- Guides a hose carrier that lies on its side and rolls in a level loop as a robot's carriage travels ±608 at 500 mm/s.
- Datum: the fixed end bracket's mouth. X runs along the travel, and Y = 0 is midway between the loop's two runs.
- Carrier: 48 high and 48 wide, runs at Y = ±100. The loop's nose reaches X = 758 at most.
- Fixed bracket at Y = +100: four M5 screws at X = −62 and −40, Y = 78 and 122.
- The moving end is towed along Y = −100 by an arm that sweeps Y = −132 to −51. Its foot passes 7 above the base.
- It stands on a base tube 76 wide, under Y = −100, which runs on past both ends.
- Carrier and hose weigh about 2 kg. Cleanroom. 20 a year.

The loop is 200 + 48 = 248 wide, and the towing arm needs its lane as well. I fold a channel 310 wide outside, which leaves 28 beside each run. The lips are 34 high. They reach 31 above the floor, past the middle, at 24, of a run that lies on it, so a run that leans outward can't climb over.

The arm's foot passes only 7 above the base, so the floor must be thin: 3.04 sheet leaves 4. That still takes through threads for the bracket's M5 screws, so no nuts are needed underneath. Both ends stay open, because the arm runs out past X = −80, over the bare tube.

The tray is 830 long and ends at X = 750, so at the very end of travel the loop's nose overhangs by 8, which does no harm. Laser-cut and folded S235 welds straight to the tube. The part beyond the tube hangs free, but it carries only 2 kg.

The part in CadQuery (millimetres):

```python
"""Hose tray."""

import cadquery as cq

CARRIER_SCREW_X = (-62, -40)
HOSE_CARRIER_INSIDE = 36
HOSE_CARRIER_RADIUS = 100
THREAD = 5
TRAY_BACK = 80
TRAY_LENGTH = 830
HOSE_TRAY_WIDTH = 310
TRAY_HEIGHT = 34
TRAY_SHEET = 3.04
TRAY_BEND = 3
HOSE_TRAY_THREADS = [
    (x, HOSE_CARRIER_RADIUS + sign * (HOSE_CARRIER_INSIDE / 2 + 4))
    for x in CARRIER_SCREW_X
    for sign in (-1, 1)
]


def make_hose_tray():
    channel = (
        cq.Workplane("XY", origin=(-TRAY_BACK, 0, 0))
        .box(TRAY_LENGTH, HOSE_TRAY_WIDTH, TRAY_HEIGHT, centered=(False, True, False))
        .edges("|X and <Z")
        .fillet(TRAY_BEND + TRAY_SHEET)
    )
    inside = (
        cq.Workplane("XY", origin=(-TRAY_BACK, 0, TRAY_SHEET))
        .box(TRAY_LENGTH, HOSE_TRAY_WIDTH - 2 * TRAY_SHEET, TRAY_HEIGHT, centered=(False, True, False))
        .edges("|X and <Z")
        .fillet(TRAY_BEND)
    )
    threads = (
        cq.Workplane("XY")
        .pushPoints(HOSE_TRAY_THREADS)
        .circle(THREAD / 2)
        .extrude(TRAY_SHEET + 0.5)
    )
    return channel.cut(inside).cut(threads)


result = make_hose_tray()
```
